- Job: join a drone's landing strut to the middle of its skid.
- Datum: the skid's axis, z up along the strut, square to the skid.
- Skid: a 22 mm aluminium tube, 314 mm long, that runs through.
- Strut: a 22 mm tube with a 1 mm wall. Its end is at z = 13 mm. It has a 3.2 mm cross hole at z = 24 mm, at right angles to the skid.
- Neither tube may slide or turn. An M3 screw with 7 mm washers crosses the strut.
- Foam sleeves of 32 mm on the skid's ends touch the ground. This part must not.
- The sleeves leave 192 mm of the skid free.
- Landing: 177 N up, with the strut leaning 20°.
- Wet grass, stones, sun.
- Two per aircraft, 400 a year.

Two crossing sockets in a thin shell suit a mould, but 400 a year do not pay for one. The tee is printed in PA12, which is tough and bears wet grass.

Both bores are 22.4 mm, with 0.2 mm all round for glue and printing spread. Round them the body is 28 mm, a 2.8 mm wall. It grips 70 mm of the skid, so that the skid cannot rock, and 18 mm of the strut. Ribs at the three mouths stand 0.5 mm proud. Even there the radius is 14.5 mm, 1.5 mm inside the foam's.

The strut lands on a seat at z = 13, with at least 1.8 mm of plastic above the skid. The 166 N along it presses on a 66 mm² ring: 2.5 MPa.

Flat 8 mm pads, 29 mm apart, give the screw's washers an even seat on the round neck. The mouths are bevelled by 0.6 mm.

The part in CadQuery (millimetres):

```python
"""Tee. The skid lies along x through the origin; the strut comes down z."""

import cadquery as cq

M3_LOOSE = 3.4  # in laser-cut and printed pieces
STRUT_D = 22
SKID_D = 22
TEE_D, TEE_L, TEE_H, TEE_LIP, TEE_LIP_W = 28, 70, 31, 0.5, 2
TEE_PLAY, TEE_SEAT, TEE_LEAD_IN = 0.4, 13, 0.6
TEE_SCREW_Z, TEE_PAD_D, TEE_PADS = 24, 8, 29

tee = cq.Workplane("YZ").circle(TEE_D / 2).extrude(TEE_L / 2, both=True)
tee = tee.union(cq.Workplane("XY").circle(TEE_D / 2).extrude(TEE_H))
for x in (-TEE_L / 2, TEE_L / 2 - TEE_LIP_W):
    tee = tee.union(cq.Workplane("YZ", origin=(x, 0, 0)).circle(TEE_D / 2 + TEE_LIP).extrude(TEE_LIP_W))
tee = tee.union(cq.Workplane("XY", origin=(0, 0, TEE_H)).circle(TEE_D / 2 + TEE_LIP).extrude(-TEE_LIP_W))

screw = cq.Workplane("XZ", origin=(0, 0, TEE_SCREW_Z))
tee = tee.union(screw.circle(TEE_PAD_D / 2).extrude(TEE_PADS / 2, both=True))
tee = tee.cut(screw.circle(M3_LOOSE / 2).extrude(TEE_PADS, both=True))

tee = tee.cut(cq.Workplane("YZ").circle((SKID_D + TEE_PLAY) / 2).extrude(TEE_L, both=True))
tee = tee.faces("<X or >X").edges(cq.selectors.RadiusNthSelector(0)).chamfer(TEE_LEAD_IN)

result = (
    tee.faces(">Z")
    .workplane(origin=(0, 0, TEE_H))
    .cskHole(STRUT_D + TEE_PLAY, STRUT_D + TEE_PLAY + 2 * TEE_LEAD_IN, 90, depth=TEE_H - TEE_SEAT)
)
```
